An upright 1.5 kW motor forms the column of a mill. This part closes its lower end, holds the lower bearing and stands on the base.

Heights are from the base; angles are from the control box.

- Base: M6 screws from below at radius 80, ±36° and ±144°.
- Motor frame: sits at 45. Ø138 outside, Ø130 bore, four M6 tie rods at radius 75, same angles.
- Bearing 6204 (20 × 47 × 14): top face at 55, free to slide on a spring washer 2.2 high that pushes with 90 N.
- Rotor and stator are only 0.4 apart.
- Fan: Ø126, from 2 to 30. Its 24 l/s must rise outside the frame.
- Terminal well: a rubber box at 0°, 70 wide, from 47 up. It fills the space between frame and jacket there.
- A sheet jacket, bore Ø178.5, slides on from above and takes M5 screws at height 28, at 36°, -36° and -144°.
- Loads: 29 kg of mill, 9 N·m peak torque, 120 N sideways on the bearing.
- 1,500 a year.

End shield and pedestal are combined, because the fan needs a space under the motor anyway. The shape has legs, a web and a skirt, which suits a gravity die casting in A356 with 2° of draft.

Four legs carry the frame. They start at radius 65.5, which leaves 3 mm beside the fan. Each takes a tie rod from above and a base screw from below, so the legs tie the frame to the base. The peak torque loads each base screw with only 9 / (4 × 0.08) = 28 N.

Between the web, Ø138, and the skirt is a ring about 15 wide for the air. Less the legs, it opens some 64 cm². The terminal well, 2 mm above, shuts off some 9 cm² of that, so 24 l/s passes through 55 cm² at about 4.4 m/s.

The bearing's seat is 16.2 deep, for bearing and spring washer, with a 4 mm floor. The seat and the Ø129.96 spigot are turned in one chucking, since any offset between them would eat into the 0.4 gap. A 2 mm chamfer at the skirt's top leads the jacket on.

CAD program (CadQuery, mm):

```python
"""Lower shield. End shield and pedestal in one; the air rises between its web and its skirt."""

import math
import cadquery as cq

LEAD_IN, DRAFT, CAST_R = 0.5, 2, 2  # chamfer of spigots and seats; draft and corner radius of castings
PITCH = {2.5: 0.45, 3: 0.5, 4: 0.7, 5: 0.8, 6: 1, 8: 1.25, 12: 1.75}  # metric coarse
FOOT_H = 15
BASE_H = 47
STEP_H = 5
JACKET_Z = FOOT_H + BASE_H + STEP_H
RIB_ANGLE = 36
RIBS = (RIB_ANGLE, -RIB_ANGLE, RIB_ANGLE - 180, 180 - RIB_ANGLE)  # tie rods and base screws lie on these
JACKET_RIBS = RIBS[:3]  # the jacket is screwed to two at the box, and to one at the back
LOW_SCREW_Z = 95
CORE_D = 130
MOTOR_D, PEDESTAL_H, WEB_T, SKIRT_T, RIB_W = 177.4, 45, 6, 3, 15
JACKET_LEAD_IN = 2  # chamfer on ribs and skirt; the rolled jacket has 1.1 of play on them
SPIGOT_D, SPIGOT_H, SPIGOT_T = CORE_D - 0.04, 4, 4
SHAFT_EYE_D, SEAT_FLOOR_T, LOW_BOSS_D, LOW_WEB_T = 24, 4, 57, 4.5
FRAME_D = 138
TIE_AT = 75
BASE_SCREW_AT = 80
TIE_THREAD = 10
BASE_THREAD = 16
JACKET_THREAD = 10
LOW_BEARING = (20, 28.6, 47, 14)
LOW_BEARING_Z = 108
LOW_COLLAR_Z = LOW_BEARING_Z + LOW_BEARING[3]
WAVE_H = 2.2
FLIP = cq.Location((0, 0, 0), (1, 0, 0), 180)


def tan(degrees):
    return math.tan(math.radians(degrees))


def level(z, az=0, radius=0):
    """Upright at a height, with x along a bearing."""
    return cq.Location((0, 0, 0), (0, 0, 1), az) * cq.Location((radius, 0, z))


def radial(z, az=0, radius=0):
    """On a wall: z points out along the bearing, y up."""
    return level(z, az, radius) * cq.Plane.named("YZ").location


def outline(*corners):
    """A polygon; a corner's third number rounds it."""
    points = [c[:2] for c in corners]
    sketch = cq.Sketch().polygon([*points, points[0]])
    for c in corners:
        if len(c) > 2:
            nearest = cq.selectors.NearestToPointSelector((c[0], c[1], 0))
            sketch = sketch.reset().vertices(nearest).fillet(c[2])
    return sketch.reset()


def half_section(*corners):
    """Radii and heights of a round piece."""
    return cq.Workplane("XZ").placeSketch(outline(*corners))


def tapped_hole(size, depth):
    """A blind thread; the tap drill runs two pitches further."""
    drill = cq.Workplane("XY").circle(round(size - PITCH[size], 1) / 2).extrude(-depth - 2 * PITCH[size])
    return cq.Workplane("XY").circle(size / 2).extrude(-depth).union(drill)


LOWER_SHIELD_HOLES = (  # thread, depth, places
    (6, TIE_THREAD, [level(PEDESTAL_H, a, TIE_AT) for a in RIBS]),
    (6, BASE_THREAD, [level(0, a, BASE_SCREW_AT) * FLIP for a in RIBS]),
    (5, JACKET_THREAD, [radial(LOW_SCREW_Z - JACKET_Z, a, MOTOR_D / 2) for a in JACKET_RIBS]))


def jacket_lead_in(top):
    r = MOTOR_D / 2
    return half_section((r - JACKET_LEAD_IN, top), (r + 1, top - JACKET_LEAD_IN - 1), (r + 1, top)).revolve()


def upright(e):
    """The curved edges where the legs run into the skirt."""
    c = e.Center()
    return e.BoundingBox().zlen > 1 and e.geomType() != "LINE" and math.hypot(c.x, c.y) > BASE_SCREW_AT


r, spigot, boss = MOTOR_D / 2, SPIGOT_D / 2, LOW_BOSS_D / 2
eye, seat = SHAFT_EYE_D / 2, LOW_BEARING[2] / 2
under, spigot_top, boss_top = PEDESTAL_H - WEB_T, PEDESTAL_H + SPIGOT_H, LOW_COLLAR_Z - JACKET_Z
seat_deep = LOW_BEARING[3] + WAVE_H
boss_foot = boss_top - seat_deep - SEAT_FLOOR_T
skirt = half_section(
    (r, 0), (r, PEDESTAL_H), (r - SKIRT_T - PEDESTAL_H * tan(DRAFT), PEDESTAL_H), (r - SKIRT_T, 0)).revolve()
web = half_section(
    (eye, boss_foot), (boss - 1, boss_foot, CAST_R), (boss + 2, under, 3), (FRAME_D / 2 - 0.5, under), (FRAME_D / 2, PEDESTAL_H),  # underside
    (spigot, PEDESTAL_H), (spigot, spigot_top - LEAD_IN), (spigot - LEAD_IN, spigot_top),
    (spigot - SPIGOT_T + 0.5, spigot_top), (spigot - SPIGOT_T, under + LOW_WEB_T, CAST_R),  # spigot
    (boss + 1, under + LOW_WEB_T, 3), (boss, boss_top),  # bearing boss
    (seat + LEAD_IN, boss_top), (seat, boss_top - LEAD_IN), (seat, boss_top - seat_deep), (eye, boss_top - seat_deep),  # bearing seat
).revolve()

leg = (
    cq.Workplane("XY", origin=(CORE_D / 2 + LEAD_IN + RIB_W, 0, PEDESTAL_H))
    .placeSketch(cq.Sketch().rect(2 * RIB_W, RIB_W).vertices().fillet(4).reset())
    .extrude(-PEDESTAL_H, taper=DRAFT)
)
envelope = cq.Workplane("XY").circle(r).extrude(PEDESTAL_H)

shield = skirt
for a in RIBS:  # four legs
    shield = shield.union(leg.rotate((0, 0, 0), (0, 0, 1), a).intersect(envelope))
shield = shield.edges().filter(upright).fillet(CAST_R)
shield = shield.union(web).cut(jacket_lead_in(PEDESTAL_H))
for size, depth, places in LOWER_SHIELD_HOLES:
    hole = tapped_hole(size, depth).val()
    for place in places:
        shield = shield.cut(cq.Workplane(obj=hole.moved(place)))

result = shield
```
